In the mouth of a fire nozzle, this body sets the opening and turns the water outward. Datum: the shoulder of the stem that carries it, z along the jet.

- The stem's shoulder is 18 mm across. Beyond it an M12 thread runs from 3 to 22 mm.
- The fixed nozzle bore is 60 mm up to z = 2, then widens to 68 mm at its lip, z = 8.
- The opening must pass 80 L/s at 1.0 MPa; allow a discharge coefficient of 0.94.
- A sliding sleeve of 92 mm bore surrounds it. Forward, it gathers a solid jet. Drawn back, its mouth is at z = 17, and the water must leave as a 120-degree fog.
- Pressure reaches 1.2 MPa. The water may carry grit.
- 200 a year.

At 1.0 MPa water leaves at 44.7 m/s, so 80 L/s through a coefficient of 0.94 needs about 1,900 mm². The baffle's cone sets that area against the nozzle's lip.

From the stem's 18 mm it widens to 36 mm over 10 mm, then to 68 mm over the next 9 mm. The second cone is 9.6 mm from the lip, at a mean diameter of 63 mm: 1,900 mm². It opens at 121 degrees, so with the sleeve drawn back the water leaves at the fog angle. The ring between its rim and the sleeve is 3,000 mm², so the sleeve does not choke the flow.

It is turned from aluminium 6061-T6 and hard anodised against grit. Pressure over the full face gives at most 1.2 × 3,630 = 4.4 kN. About 17 mm of M12 thread carries that at roughly 7 MPa in shear. A 4 mm relief lets the baffle seat squarely on the shoulder.

The part in CadQuery (millimetres):

```python
"""Baffle."""

import cadquery as cq

# The half section, through points (diameter / 2, z)
baffle = (
    cq.Workplane("XZ")
    .moveTo(12.5 / 2, 0)
    .lineTo(18 / 2, 0)
    .lineTo(36 / 2, 10)
    .lineTo(68 / 2, 19)
    .lineTo(68 / 2, 24 - 1)
    .lineTo(68 / 2 - 1, 24)
    .lineTo(12 / 2, 24)
    .lineTo(12 / 2, 4)
    .lineTo(12.5 / 2, 4)
    .close()
    .revolve(360, (0, 0), (0, 1))
)

result = baffle
```
